- Closes the underside of a serving tray and hides its metal carrier and lights. Two trays per robot have one: 8,000 a year.
- Datum: tray centre, z = 0 at the top of the rim. The upper skin is a 486 × 416 mm rounded oval whose edge ends at z = −5.
- Carrier: flat plate, underside at z = −9.2.
- The skin's six blind posts, 6 mm in diameter, pass the carrier and end at z = −12.8, at (±200, 0) and (±160, ±140). They take 2.9 mm thread-forming screws.
- Two steel support tongues, 150 mm wide, lie from z = −9.2 to −13.9. They enter from front and rear and end at y = −177 and y = 179.
- Light strips, 6.5 mm high, sit under the skin's edge on both sides, from (±229, −122) to (±120, 199). Their leads enter at the front edge, x = ±102.
- Dishes stand below: nothing lower than z = −17.
- Carries no food. It gets wet and must not hold water.

The pan only covers, so it can be thin: ABS with 2 mm walls, injection moulded because its sockets and notches come free with each of 8,000 shots. It is 15 mm below the rim at its lowest, with a rounded edge.

The steel tongues reach down to z = −13.9, below the pan's inner floor at −13, so the floor is cut away round them, 152 mm wide at front and rear. These openings are at floor level and also let water out.

Six bosses, about 10 mm across, stand up to the carrier's underside. Each has a 7.2 mm socket for the skin's post, which ends 0.2 mm short of the floor. The screws therefore clamp the pan against the carrier and don't bottom on the post. Their heads are countersunk flush, clear of the dishes below. The rim is notched 6.5 mm deep where the light strips sit, with sides that lean open a little over 4 degrees so that the mould shuts on a slope. Two smaller notches, from x = ±88 to ±108, pass the leads.

The part in CadQuery (millimetres):

```python
"""Tray pan. Open at floor level round both tongues, so that it holds no water."""

import math
import cadquery as cq

THICK = 4.76
LEAN, DRAFT = math.tan(math.radians(1.5)), math.tan(math.radians(0.75))  # on the outside of the bosses; in their sockets
SHUT_OFF = math.tan(math.radians(5))  # where a mould's cavity shuts on its core
TAPPING_HOLE = (3.2, 5.5)  # clearance and countersink for an ISO 7050 ST2.9 screw
SIDES = (1, -1)
FRONT_FACE, REAR_FACE = -213, 225  # y of the tongues' roots, from the robot's middle; the tray's centre lies at TRAY_Y
TONGUE_W = 150
TONGUE_L = 41
TRAY = (243, 208)
TRAY_FULL = 3.2
TRAY_Y = 5
TRAY_H = 15
RECESS, TRAY_WALL, TRAY_SEAM, LIGHT_H = 2.2, 2.2, 5, 6.5
CARRIER_TOP = -RECESS - TRAY_WALL
CARRIER_LOW = CARRIER_TOP - THICK
PAN_SCREWS = [(s * x, y) for x, y in ((200, 0), (160, 140), (160, -140)) for s in SIDES]  # from below, into blind bosses of the skin
PAN_WALL = 2
BOSS_ROOM = 7.2
PAN_FLOOR = PAN_WALL - TRAY_H
LIGHT_ENDS = ((229, -122), (120, 199))


def turned(profile):
    """The outline (radius, height) revolved about Z."""
    return cq.Workplane("XZ").polyline(profile).close().revolve(360, (0, 0, 0), (0, 1, 0))


def steps(a, b, count):
    return [a + (b - a) * k / count for k in range(count + 1)]


def bow(half, depth, n, count=24):
    """Points of half a superellipse, from (half, 0) over (0, depth)."""
    points = []
    for angle in steps(0, math.pi, count):
        c, s = math.cos(angle), abs(math.sin(angle))
        r = (abs(c) ** n + s ** n) ** (-1 / n)
        points.append((half * r * c, depth * r * s))
    return points


def spline(points, way):
    """A smooth edge through points; it leaves along way and comes back against it."""
    ends = [way * (s * (points[1] - points[0]).Length) for s in SIDES]
    return cq.Edge.makeSpline(points, tangents=ends, parameters=list(range(len(points))), scale=False)


def tray_outline(inset, z):
    """Outline of the tray's full oval at an inset and height."""
    points = bow(TRAY[0] - inset, TRAY[1] - inset, TRAY_FULL)
    return cq.Wire.assembleEdges([spline([cq.Vector(u, s * v, z) for u, v in points], cq.Vector(0, s, 0)) for s in SIDES])


def rounding(start, end, count=5):
    """Stations (inset, z) of a quarter ellipse that leaves start level and meets end all but upright."""
    last = math.radians(84)
    return [(start[0] + (end[0] - start[0]) * math.sin(a) / math.sin(last), start[1] + (end[1] - start[1]) * (1 - math.cos(a)) / (1 - math.cos(last))) for a in steps(0, last, count)]


def pan_body(inset):
    """A rounded foot with a straight wall above it, closed by flat faces."""
    foot = [tray_outline(*s) for s in rounding((3.2 + inset / 2, inset - TRAY_H), (0.3 + inset, -TRAY_H + 3 + inset / 2), 3)]
    rim = tray_outline(inset, -TRAY_SEAM + bool(inset))
    lofts = [cq.Solid.makeLoft(foot), cq.Solid.makeLoft([foot[-1], rim], True)]
    sides = [f for loft in lofts for f in loft.Faces() if f.geomType() != "PLANE"]
    caps = [cq.Face.makeFromWires(w) for w in (foot[0], rim)]
    return cq.Solid.makeSolid(cq.Shell.makeShell(sides + caps)).fix()


def light_plan(shorter):
    """The stretch of a tray's edge that is lit."""
    (x0, y0), (x1, y1) = LIGHT_ENDS
    return [(0.6 * x0, 0.6 * y0 + shorter), (1.3 * x0, 1.3 * y0 + shorter), (330, 300), (1.3 * x1 + shorter, 1.3 * y1), (0.6 * x1 + shorter, 0.6 * y1)]


pan = cq.Workplane(obj=pan_body(0)).cut(cq.Workplane(obj=pan_body(PAN_WALL)))

light_notch = (
    cq.Workplane("XY", origin=(0, 0, -TRAY_SEAM - LIGHT_H))
    .polyline(light_plan(0)).close()
    .workplane(offset=2 * LIGHT_H)
    .polyline(light_plan(-2 * LIGHT_H * SHUT_OFF)).close()
    .loft(ruled=True)
)
pan = pan.cut(light_notch).cut(light_notch.mirror("YZ"))

for y, end in ((FRONT_FACE + TONGUE_L + 1 - TRAY_Y, -250), (REAR_FACE - TONGUE_L - 1 - TRAY_Y, 250)):
    pan = pan.cut(cq.Workplane("XY").box(TONGUE_W + 2, abs(end - y), 20).translate((0, (y + end) / 2, -10)))

boss_r, boss_low = BOSS_ROOM / 2 + 1.5, 1 - TRAY_H
boss = turned([(0, CARRIER_LOW), (boss_r, CARRIER_LOW), (boss_r + LEAN * (CARRIER_LOW - boss_low), boss_low), (0, boss_low)])

# Room for the skin's posts in the pan's bosses, and the countersunk screw hole below it
r, head = (d / 2 for d in TAPPING_HOLE)
socket = turned([
    (0, -TRAY_H),
    (head, -TRAY_H),
    (r, head - r - TRAY_H),
    (r, PAN_FLOOR),
    (BOSS_ROOM / 2 - DRAFT * (CARRIER_LOW - PAN_FLOOR), PAN_FLOOR),
    (BOSS_ROOM / 2, CARRIER_LOW),
    (0, CARRIER_LOW),
])
for x, y in PAN_SCREWS:
    pan = pan.union(boss.translate((x, y, 0))).cut(socket.translate((x, y, 0)))

TRAY_WAY_X = 88
# the sides lean open, so that the mould shuts on a slope
lead_notch = (
    cq.Workplane("XY", origin=(TRAY_WAY_X + 10, -202.5, -12.8))
    .rect(20, 25)
    .workplane(offset=13)
    .rect(20 + 2 * 13 * SHUT_OFF, 25 + 2 * 13 * SHUT_OFF)
    .loft(ruled=True)
)
pan = pan.cut(lead_notch).cut(lead_notch.mirror("YZ"))

result = pan
```
